Weld current runs through a cylinder on top of a stud welding head, and this part shuts off the space behind and above it. Measure from the vertical spindle axis: x forward, y sideways, z up from the head body's top face. That face runs from x −36.3 to −20, with M4 holes at x −30, y ±13 and a 12 mm rod rising at x −29.8, y 0. A sheet cover closes front and sides, its inner faces at x 30.8 and y ±31.95, with 45° front corners that take 9.2 mm off each inner face, and its top edge at z 63. The live cylinder is 28 mm across and, with its air fitting, rises to z 57. Four things pass upward and need room to slide: a 13.5 mm coupling on the axis, a 4 mm hose at y 9.8, a 7 mm cable at y −18.5, and a 3 mm lead at x −13, y −22. Yearly need: 200.

It must insulate, and it has a wall, a roof, a foot and several openings in one piece. Sintered PA12 does both, and at 200 a year it saves a mould.

The foot sits on the head body and takes the two M4 screws. A 14 mm slot in it clears the 12 mm rod. From there a 2.5 mm wall rises 6 mm behind the live cylinder and carries the roof. Two ribs at y ±22 taper upward behind the wall, because the roof hangs from it alone.

The roof's top is flush with the cover at z 63. Its underside is 3.5 mm above the air fitting at its highest, and its edges stop 0.4 mm short of the cover's front and sides. The coupling gets a 15 mm hole and the weld cable 8.5 mm, each 0.75 mm clear all round. The hose has a 6 × 10 mm slot and the coil lead a 4.5 mm hole.

CAD program (CadQuery, mm):

```python
"""Head lid. The origin lies 76 behind the spindle axis and 43 above the head body's top face."""

import cadquery as cq

HALF_INCH = 12.7
SHEET = 3.04
CLEAR = {3: 3.4, 4: 4.5, 5: 5.5, 6: 6.6, 8: 9, 10: 11, 16: 18}
ADAPTER = 8
INSULATOR = 3
BACK = ADAPTER + INSULATOR
BED = BACK + HALF_INCH
CARRIAGE_HIGH = 16
HEAD_BACK, HEAD_DEEP, HEAD_WIDE = BED + CARRIAGE_HIGH, 57.15, 63.5
HEAD_FRONT = HEAD_BACK + HEAD_DEEP
HEAD_TOP = -43
HEAD_STEP = 56
LID_TOP = 20
LID_WALL = 2.5
HEAD_LID_SCREWS = [(46, -13), (46, 13)]
GUN = (76, 0)

HEAD_COVER_FRONT = HEAD_FRONT + 13
HEAD_COVER_BEVEL = 11
COIL_LEAD = (GUN[0] - 13, -22)
LOADER_PORT = (0, 7.8)
TERMINAL_SEAT = -13


def lug_barrel(cable):
    return 2 + cable / 2


side, front, rear, under = HEAD_WIDE / 2 - 0.2, HEAD_COVER_FRONT - SHEET - 0.4, HEAD_STEP - LID_WALL, LID_TOP - LID_WALL
half = [(rear, -side), (front - HEAD_COVER_BEVEL + 1.5, -side), (front, HEAD_COVER_BEVEL - 1.5 - side)]

top = (
    cq.Workplane("XY", origin=(0, 0, under))
    .polyline(half + [(x, -y) for x, y in half[::-1]])
    .close()
    .extrude(LID_WALL)
    .edges("|Z")
    .edges("not <X")
    .fillet(4)
    .faces(">Z")
    .workplane(origin=(0, 0, LID_TOP))
    .pushPoints([(GUN[0], LOADER_PORT[1])])
    .slot2D(10, 6, 90)
    .cutThruAll()
)
for spot, d in ((GUN, 15), ((GUN[0], TERMINAL_SEAT - lug_barrel(7)), 8.5), (COIL_LEAD, 4.5)):
    top = top.faces(">Z").workplane(origin=(0, 0, LID_TOP)).pushPoints([spot]).hole(d)

wall = cq.Workplane("XY", origin=(rear, 0, HEAD_TOP)).box(
    LID_WALL, 2 * side, under - HEAD_TOP, centered=(False, True, False)
)

foot = (
    cq.Workplane("XY", origin=(HEAD_BACK, 0, HEAD_TOP))
    .box(rear - HEAD_BACK, 2 * side, LID_WALL, centered=(False, True, False))
    .faces(">Z")
    .workplane(origin=(0, 0, HEAD_TOP + LID_WALL))
    .pushPoints(HEAD_LID_SCREWS)
    .hole(CLEAR[4])
    .cut(
        cq.Workplane("XY", origin=(HEAD_BACK, 0, HEAD_TOP)).box(
            rear - HEAD_BACK, 14, LID_WALL, centered=(False, True, False)
        )
    )
)

# shuts the cover over the loader and the weld cable's lug
lid = top.union(wall).union(foot)
for y in (-22, 22):
    rib = (
        cq.Workplane("XZ", origin=(0, y, 0))
        .polyline([(HEAD_BACK, HEAD_TOP), (rear, HEAD_TOP), (rear, LID_TOP), (rear - 2, LID_TOP), (HEAD_BACK, HEAD_TOP + LID_WALL)])
        .close()
        .extrude(LID_WALL / 2, both=True)
    )
    lid = lid.union(rib)

result = lid
```
